- Housing and cylinder of a small two-finger air gripper; 1,500 a year.
- Datum: base centre, z up, x wide, y to the rear. Room in plan: 50 x 30 mm.
- Piston 19.9 mm, sealed for a 20 mm bore; its bumper stops at z 29. Rod 9.93 mm; lip seal 10 x 13 x 2.1.
- End cap from z 2.5, flange 20.9 mm, on a DIN 472 ring 21 x 1.
- Air enters at z 7.4 to 8.5 and z 27 to 29; M5 fittings, 4 mm studs.
- Fingers 11.98 mm wide on fixed 3.97 mm pins at x ±15, z 42.5; their arms sweep z 37.3 to 50.1.
- M5 mounting threads: base, opposite corners of 35 x 16, 8 deep, with a 21 x 1.5 recess; left side, 16 apart, z 22, 8 deep; rear, 30 apart, z 28, 13 deep.
- 4 mm round switches slide along both narrow sides.
- Proof pressure 10.5 bar; 0 to 60 °C.

The switch slots run straight up from the base to the finger slot, so I extrude the 45 x 26 mm section with them in it, in 6063-T6, and saw it to 53 mm. The bore is cut straight into it, leaving 3 mm walls that see 3.5 MPa at proof pressure. Hard anodising gives bore, rod guide and finger slot their running surface.

The 12.06 mm finger slot has its floor at z 36, 1.3 mm below the lowest sweep. M3 threads from the narrow sides open into the pivot holes, so set screws can lock the pins.

The rod seal's groove is half open: a cone leads the seal up to a 12 mm rim, and it snaps behind. The 21.05 mm entry lets the cap's and piston's seals pass the ring groove without rubbing.

The base threads take the diagonal that misses the lower port. The switch slots are only 4.5 mm deep, with 0.9 mm lips, because the rear threads pass their floor at 0.5 mm.

The part in CadQuery (millimetres):

```python
"""Body."""

from math import isclose, radians, tan
import cadquery as cq

M3 = (3, 0.5, 2.5, 3.4)
M5 = (5, 0.8, 4.2, 5.6)
TAP_LEAD, SPARE_PITCHES = 1.5, 3  # in pitches: the bottoming tap and the drill go so far past a blind thread's full turns
DRILL_POINT = 140
EDGE = 0.3  # broken edges and lead-ins
BODY_W, BODY_T, BODY_H = 45, 26, 53
CORNER_R = 1
SLOT_FLOOR = 36
PIVOT_X, PIVOT_Z, PIVOT_D = 15, 42.5, 4
PIVOT_SINK = 4.8
LOCK_Y = 10  # set screw holes, one in each end of each cheek
LOCK_THREAD = 6.5  # they open into the pivot holes
GROOVE_MOUTH = 3  # switch groove
GROOVE_D, GROOVE_DEPTH, GROOVE_R = 4.2, 4.5, 0.4  # standard C-slot for 4 mm round cylinder switches
SIDE_Y, SIDE_Z = 8, 22
SIDE_DEPTH = 8
BASE_X, BASE_Y, BASE_DEPTH = 17.5, 8, 8  # diagonal pair
REAR_X, REAR_Z, REAR_DEPTH = 15, 28, 13
PORT_Y, OPEN_PORT_Z, CLOSE_PORT_Z, PORT_DEPTH = 6.5, 8, 28, 5.5  # ISO 16030 ports, for studs of 4
AIRWAY_D, AIRWAY_DEPTH = 1.5, 16.5
BORE_D, BORE_TOP = 20, 29
RECESS_D, RECESS_PLAY, RECESS_DEPTH = 21, 0.05, 1.5  # locating recess under the retaining ring, H9 once coated
RING_GROOVE_D, RING_GROOVE_W = 22, 1.1  # DIN 472 for a 21 bore
SHOULDER_Z, LEAD_H = 3.7, 1  # a cone that leads the seals into the bore and stops the cap
GUIDE_D = 10
GLAND_D, GLAND_Z, GLAND_W = 13, 30.2, 2.4  # rod seal groove, half open toward the bore
GLAND_RIM_D, GLAND_MOUTH_D, GLAND_CONE = 12, 13.2, 1  # the seal is pushed straight up a cone and snaps behind this low rim
FINGER_W = 11.98
SIDE_PLAY = 0.08  # the cheeks guide the fingers
SLOT_W = FINGER_W + SIDE_PLAY
GROOVE_X = BODY_W / 2 - GROOVE_DEPTH + GROOVE_D / 2
GLAND_TOP = GLAND_Z + GLAND_W
BASE_HOLES = [(BASE_X, -BASE_Y), (-BASE_X, BASE_Y)]
PORTS = [(PORT_Y, OPEN_PORT_Z), (-PORT_Y, CLOSE_PORT_Z)]


def point_length(d):
    """Length of a drill's point."""
    return d / 2 / tan(radians(DRILL_POINT / 2))


def tapped_depth(thread, depth):
    """Depth of the tap's tip in a blind thread of this full depth."""
    return depth + TAP_LEAD * thread[1]


def drilled_depth(thread, depth):
    """Depth of the tap drill's full diameter under a blind thread."""
    return depth + SPARE_PITCHES * thread[1]


def tapped_hole(thread, depth):
    """The room of a countersunk blind thread: mouth on z = 0, running down."""
    d, _, core, sink = thread
    tapped, drilled = tapped_depth(thread, depth), drilled_depth(thread, depth)
    return (
        cq.Workplane("XZ")
        .polyline([(0, 0), (0, -drilled - point_length(core)), (core / 2, -drilled), (core / 2, -tapped),
                   (d / 2, -tapped), (d / 2, (d - sink) / 2), (sink / 2, 0)])
        .close()
        .revolve(360, (0, 0, 0), (0, 1, 0))
        .val()
    )


def cut_tapped_holes(body, plane, points, thread, depth):
    """Cut blind threads at these points of a plane that faces out of the body."""
    hole = tapped_hole(thread, depth)
    return (
        body.copyWorkplane(cq.Workplane(plane))
        .pushPoints(points)
        .cutEach(lambda loc: hole.moved(loc), useLocalCoords=True)
    )


def bore_profile():
    """Corners (radius, z) of the cylinder from the base up to the slot, without its two grooves."""
    recess, bore, rim, guide = (RECESS_D + RECESS_PLAY) / 2, BORE_D / 2, GLAND_RIM_D / 2, GUIDE_D / 2
    return [(recess + EDGE, 0), (recess, EDGE), (recess, SHOULDER_Z), (bore, SHOULDER_Z + LEAD_H), (bore, BORE_TOP),
            (GLAND_MOUTH_D / 2, BORE_TOP), (rim, BORE_TOP + GLAND_CONE), (rim, GLAND_TOP),
            (guide, GLAND_TOP), (guide, SLOT_FLOOR - EDGE), (guide + EDGE, SLOT_FLOOR)]


block = cq.Workplane("XY").rect(BODY_W, BODY_T).extrude(BODY_H).edges("|Z").fillet(CORNER_R)

# The extruded section, with a C-slot in each narrow side
body = (
    block
    .polarArray(GROOVE_X, 0, 360, 2).circle(GROOVE_D / 2).cutThruAll()
    .polarArray(GROOVE_X + GROOVE_DEPTH / 2, 0, 360, 2).rect(GROOVE_DEPTH, GROOVE_MOUTH).cutThruAll()
    .edges("|Z").filter(lambda e: isclose(abs(e.Center().y), GROOVE_MOUTH / 2, abs_tol=1e-4))
    .fillet(GROOVE_R)
)

# Finger slot
slot = cq.Workplane("XY", origin=(0, 0, SLOT_FLOOR)).box(
    BODY_W, SLOT_W, BODY_H - SLOT_FLOOR, centered=(True, True, False)
)
body = body.cut(slot).faces(">Z").edges().chamfer(EDGE)

# Broken edge round the base
envelope = block.faces("<Z").edges().chamfer(EDGE)
body = body.intersect(envelope)

# Cylinder and rod guide, with the grooves for retaining ring and rod seal
bore = (
    cq.Workplane("XZ")
    .polyline([(0, 0), *bore_profile(), (0, SLOT_FLOOR)])
    .close()
    .revolve(360, (0, 0, 0), (0, 1, 0))
)
ring_groove = cq.Workplane("XY", origin=(0, 0, RECESS_DEPTH)).circle(RING_GROOVE_D / 2).extrude(RING_GROOVE_W)
gland = cq.Workplane("XY", origin=(0, 0, GLAND_Z)).circle(GLAND_D / 2).extrude(GLAND_W)
body = body.cut(bore).cut(ring_groove).cut(gland)

# Pivot holes and their set screw threads
for side in (1, -1):
    cheek = cq.Plane((0, side * BODY_T / 2, PIVOT_Z), (1, 0, 0), (0, side, 0))
    body = (
        body.copyWorkplane(cq.Workplane(cheek))
        .pushPoints([(PIVOT_X, 0), (-PIVOT_X, 0)])
        .cskHole(PIVOT_D, PIVOT_SINK, 90, depth=BODY_T / 2)
    )
    end = cq.Plane((side * BODY_W / 2, 0, PIVOT_Z), (0, 1, 0), (side, 0, 0))
    body = cut_tapped_holes(body, end, [(LOCK_Y, 0), (-LOCK_Y, 0)], M3, LOCK_THREAD)

# Mounting threads in the base, the left side and the rear face
base = cq.Plane((0, 0, 0), (1, 0, 0), (0, 0, -1))  # its y runs along -Y
body = cut_tapped_holes(body, base, [(x, -y) for x, y in BASE_HOLES], M5, BASE_DEPTH)
left = cq.Plane((-BODY_W / 2, 0, SIDE_Z), (0, 1, 0), (-1, 0, 0))
body = cut_tapped_holes(body, left, [(SIDE_Y, 0), (-SIDE_Y, 0)], M5, SIDE_DEPTH)
rear = cq.Plane((0, BODY_T / 2, REAR_Z), (1, 0, 0), (0, 1, 0))
body = cut_tapped_holes(body, rear, [(REAR_X, 0), (-REAR_X, 0)], M5, REAR_DEPTH)

# Air ports, each drilled on into the bore
right = cq.Plane((BODY_W / 2, 0, 0), (0, 1, 0), (1, 0, 0))
body = cut_tapped_holes(body, right, PORTS, M5, PORT_DEPTH).pushPoints(PORTS).hole(AIRWAY_D, AIRWAY_DEPTH)

result = body
```
